The box houses the 400 V connection of a food conveyor's drum motor, on the end of its standing shaft. Distances run outward from the shaft's end face.

- Shaft: 30 mm round, 20 mm across flats, with an M14 x 1.5 bore. A hollow nipple, 18 mm across flats, clamps the box over a 14 x 1.5 mm O-ring and passes nine leads. The box must not turn.
- Bracket: outer face 2 to 3 mm behind the shaft's end.
- Room: to 47 mm outward, within 150 mm diameter about the shaft. Cover, gasket and screw heads take 7.6 mm of the length.
- Cover: flat, with four M4 screws on a 41 mm radius.
- Two M20 x 1.5 entries for glands 25 mm across flats, with 26 mm washers.
- Terminal block 40 x 22 x 16 mm, two M3 screws 48 mm apart; two M4 earth screws.
- IP66 against jets and detergent; no rust, no coating.
- 2,000 a year.

Wash-down without a coating calls for 304. A solid blank of 94 × 35 mm weighs 1.9 kg and would mostly become chips, so the box is investment cast with 3 mm walls, then machined at its seats and polished.

A pocket 2 mm deep keys onto the shaft's flats. It would leave 1 mm of the floor, so a pad raises that to 4 mm. The O-ring's seat is 1.15 mm deep and squeezes it by 23%.

The box's centre lies 15 mm off the shaft, along the flats. That leaves 23 mm between terminal block and entry wall for the supply wires; centred, it would leave 8.

Each entry has a flat 27 mm wide for its washer. The wall behind is 6.6 mm thick, enough for four threads. The entries point 19 degrees to either side, so the corners of two glands just clear each other.

Posts 11 mm high for the block and earth screws keep their threads blind, with over 2 mm of metal beneath. The cover's posts merge with the wall.

The part in FreeCAD (millimetres):

```python
"""Terminal box.

z runs outward from the back of the box, 2 mm behind the shaft's end face.
The box's centre is at x = y = 0, and the shaft's axis at y = 15.
"""

import math
import FreeCAD as App
import Part
from FreeCAD import Vector

PITCH = {3: 0.5, 4: 0.7, 5: 0.8}  # ISO metric coarse
SHAFT_D = 30
FLATS = 20
BOX_POCKET = 2
BOX_D, BOX_L, BOX_CORNER, BOX_OFFSET = 94, 35, 6, 15
COVER_SCREW_R = 41
COVER_SCREWS = [(COVER_SCREW_R * math.cos(a), COVER_SCREW_R * math.sin(a)) for a in map(math.radians, range(45, 360, 90))]
ENTRY_D = 20
ENTRY_Z = 19
ENTRY_ANGLE = 19
ENTRY_SEAT_R = 45
ENTRY_SEAT_D = 30
BOX_WALL, BOX_PAD_D, BOX_PAD_H, BOX_POST_D, BOX_POST_H, BOX_TAP_L, ENTRY_WALL, BOX_FLOOR_R = 3, 38, 6, 9, 14, 9, 6, 2
POCKET_W, POCKET_L, POCKET_R, NIPPLE_HOLE_D = FLATS + 0.2, SHAFT_D + 0.4, 3.5, 14.5
O_RING_SEAT_D = 18
O_RING_SEAT_H = 1.15
BLOCK_Y = -4
BLOCK_SCREWS = [(-24, BLOCK_Y), (24, BLOCK_Y)]
BOX_EARTHS = [(-28, 14), (30, -15)]  # for the motor's earth lead and for the supply's


def tapped_hole(size, depth):
    """A blind thread under z = 0, drilled three pitches deeper."""
    core, drilled = size - PITCH[size], depth + 3 * PITCH[size]
    tip = 0.18 * core
    thread = Part.makeCylinder(size / 2, depth, Vector(0, 0, -depth))
    drill = Part.makeCylinder(core / 2, drilled, Vector(0, 0, -drilled))
    point = Part.makeCone(0, core / 2, tip, Vector(0, 0, -drilled - tip))
    return thread.multiFuse([drill, point]).removeSplitter()


def box_post(d, height):
    """A post on the floor of the box, with a radius at its foot."""
    foot = Part.makeCylinder((d + 3) / 2, BOX_WALL)
    post = foot.fuse(Part.makeCylinder(d / 2, height - BOX_WALL, Vector(0, 0, BOX_WALL))).removeSplitter()
    corner = [e for e in post.Edges if isinstance(e.Curve, Part.Circle)
              and abs(e.Curve.Radius - d / 2) < 1e-6 and abs(e.Curve.Center.z - BOX_WALL) < 1e-6]
    return post.makeFillet(1, corner)


def arc(centre, start, end):
    """The shorter arc from start to end."""
    middle = ((start - centre) + (end - centre)).normalize()
    return Part.Arc(start, centre + middle * (start - centre).Length, end).toShape()


def rounded_outline(circles, size):
    """A counterclockwise outline along circles (centre, radius), with its corners rounded.

    A negative radius is a circle that is left out of the outline.
    """
    following = circles[1:] + circles[:1]
    rounds = []
    for (a, ra), (b, rb) in zip(circles, following):
        to_a, to_b, gap = abs(ra - size), abs(rb - size), (b - a).Length
        along = (to_a ** 2 - to_b ** 2 + gap ** 2) / (2 * gap)
        across = math.copysign(math.sqrt(to_a ** 2 - along ** 2), ra * rb)
        u = (b - a).normalize()
        rounds.append(a + u * along + Vector(-u.y, u.x, 0) * across)

    def touch(circle, centre):
        c, r = circle
        return c + (centre - c).normalize() * abs(r)

    edges = []
    for i, circle in enumerate(circles):
        start, end = touch(circle, rounds[i - 1]), touch(circle, rounds[i])
        edges.append(arc(circle[0], start, end))
        edges.append(arc(rounds[i], end, touch(following[i], rounds[i])))
    return Part.Wire(edges)


def box_hollow(stock=0):
    """The room inside the box casting."""
    inside, post, pad = BOX_D - 2 * BOX_WALL, box_post(BOX_POST_D, BOX_POST_H), box_post(BOX_PAD_D, BOX_PAD_H)
    wall = (Vector(0, 0, BOX_WALL), inside / 2)
    entry_wall = (Vector(0, ENTRY_WALL + 2, BOX_WALL), inside / 2 + 2)  # leaves a thick wall for the cable entries
    screws = [(Vector(x, y, BOX_WALL), -BOX_POST_D / 2) for x, y in COVER_SCREWS]
    plan = rounded_outline([wall, screws[0], wall, screws[1], wall,
                            entry_wall, screws[2], entry_wall, screws[3], entry_wall], 3)
    hollow = Part.Face(plan).extrude(Vector(0, 0, BOX_L + stock - BOX_WALL))
    hollow = hollow.makeFillet(BOX_FLOOR_R, [e for e in hollow.Edges if abs(e.CenterOfMass.z - BOX_WALL) < 1e-6])
    for x, y in BLOCK_SCREWS + BOX_EARTHS:
        hollow = hollow.cut(post.translated(Vector(x, y, 0)))
    return hollow.cut(pad.translated(Vector(0, BOX_OFFSET, 0)))


def box_casting(stock=0):
    casting = Part.makeCylinder(BOX_D / 2, BOX_L + stock)
    casting = casting.makeFillet(BOX_CORNER, [e for e in casting.Edges if abs(e.CenterOfMass.z) < 1e-6])
    return casting.cut(box_hollow(stock))


m4, m3 = tapped_hole(4, BOX_TAP_L), tapped_hole(3, BOX_TAP_L)
box = box_casting()

# the shaft's flats key into this pocket
pocket = Part.makeBox(POCKET_W, POCKET_L, BOX_POCKET, Vector(-POCKET_W / 2, BOX_OFFSET - POCKET_L / 2, 0))
pocket = pocket.makeFillet(POCKET_R, [e for e in pocket.Edges if e.BoundBox.ZLength > BOX_POCKET / 2])
box = box.cut(pocket)

seat_at = Vector(0, BOX_OFFSET, BOX_POCKET)
box = box.cut(Part.makeCylinder(O_RING_SEAT_D / 2, O_RING_SEAT_H, seat_at))
box = box.cut(Part.makeCylinder(NIPPLE_HOLE_D / 2, BOX_L, seat_at))

entry_at = Vector(0, -ENTRY_SEAT_R, ENTRY_Z)
entry = Part.makeCylinder(ENTRY_D / 2, 2 * ENTRY_WALL, entry_at, Vector(0, 1, 0))
entry_seat = Part.makeCylinder(ENTRY_SEAT_D / 2, ENTRY_WALL, entry_at, Vector(0, -1, 0))
for angle in (-ENTRY_ANGLE, ENTRY_ANGLE):
    for tool in (entry, entry_seat):
        box = box.cut(tool.rotated(Vector(0, 0, 0), Vector(0, 0, 1), angle))

for x, y in COVER_SCREWS:
    box = box.cut(m4.translated(Vector(x, y, BOX_L)))
for x, y in BOX_EARTHS:
    box = box.cut(m4.translated(Vector(x, y, BOX_POST_H)))
for x, y in BLOCK_SCREWS:
    box = box.cut(m3.translated(Vector(x, y, BOX_POST_H)))

result = box.removeSplitter()
Part.show(result)
```
